- Keeps a small gearmotor pressed up against a circuit board, without rattle, inside a plastic clamp.
- It sits under the motor's lower flat, which is 6.6 mm wide. It lies in a pocket in the clamp's floor, 6.2 × 6.2 mm with corners of 1 mm radius. The gap between that flat and the pocket's floor is 0.95 mm, give or take 0.1.
- Along the motor's axis, two hard supports leave 6.4 mm between them; the pad's middle lies midway.
- The wheel overhangs: its load acts 14.5 mm outboard of the line on which the motor tips against the board. The pad's middle is 6 mm inboard of that line.
- The motor must stay seated up to 5 N at the wheel.
- It has to stay in the clamp while the motor is put in from above.
- Dry rooms; 12,000 a year.

Tipping sets the force: 5 N × 14.5 / 6 = 12 N. The gap can vary by 0.1 mm, so the spring has to be soft enough to keep pressing over that range, and foam does that in about a millimetre.

I use very firm microcellular urethane, 1.5 mm thick, squeezed to 0.95 mm. That is 37 % of its thickness, and between 30 and 43 % over the gap's tolerance. A 6 × 6 mm piece fits between the supports and under the flat, with 0.1 mm to spare on each side in its pocket. The foam has to give 20 N at 0.95 mm, or 20 / 35 = 0.57 MPa, to be checked on the chosen foam, as must its force at the widest gap and its loss of force over the years.

13 N would be too little. At the widest gap the squeeze falls from 0.55 to 0.45 mm and the force, taken in proportion, to 13 × 0.45 / 0.55 = 10.6 N. That would keep the motor seated only up to 10.6 × 6 / 14.5 = 4.4 N at the wheel, not 5 N. From 20 N, 20 × 0.45 / 0.55 = 16.4 N is left there. If the foam loses a quarter of that over the years, it still gives 12.3 N, which holds the motor up to 12.3 × 6 / 14.5 = 5.1 N at the wheel. At the narrowest gap the pad presses with 20 × 0.65 / 0.55 = 24 N, and I ask the clamp's designer to make sure that the clamp's floor and fastening bear that for years.

It is die-cut from sheet with adhesive on the underside, so it stays in the clamp during assembly. The corners have a 1 mm radius, like the pocket's.

CAD program (CadQuery, mm):

```python
"""Motor pad."""

import cadquery as cq

MOTOR_PAD = (6, 6, 1.5)  # very firm microcellular urethane that gives 20 N when squeezed to 0.95
PAD_R = 1


def pad(width, length, thick):
    return (
        cq.Workplane("XY")
        .box(width, length, thick, centered=(True, True, False))
        .edges("|Z")
        .fillet(PAD_R)
    )


result = pad(*MOTOR_PAD)
```
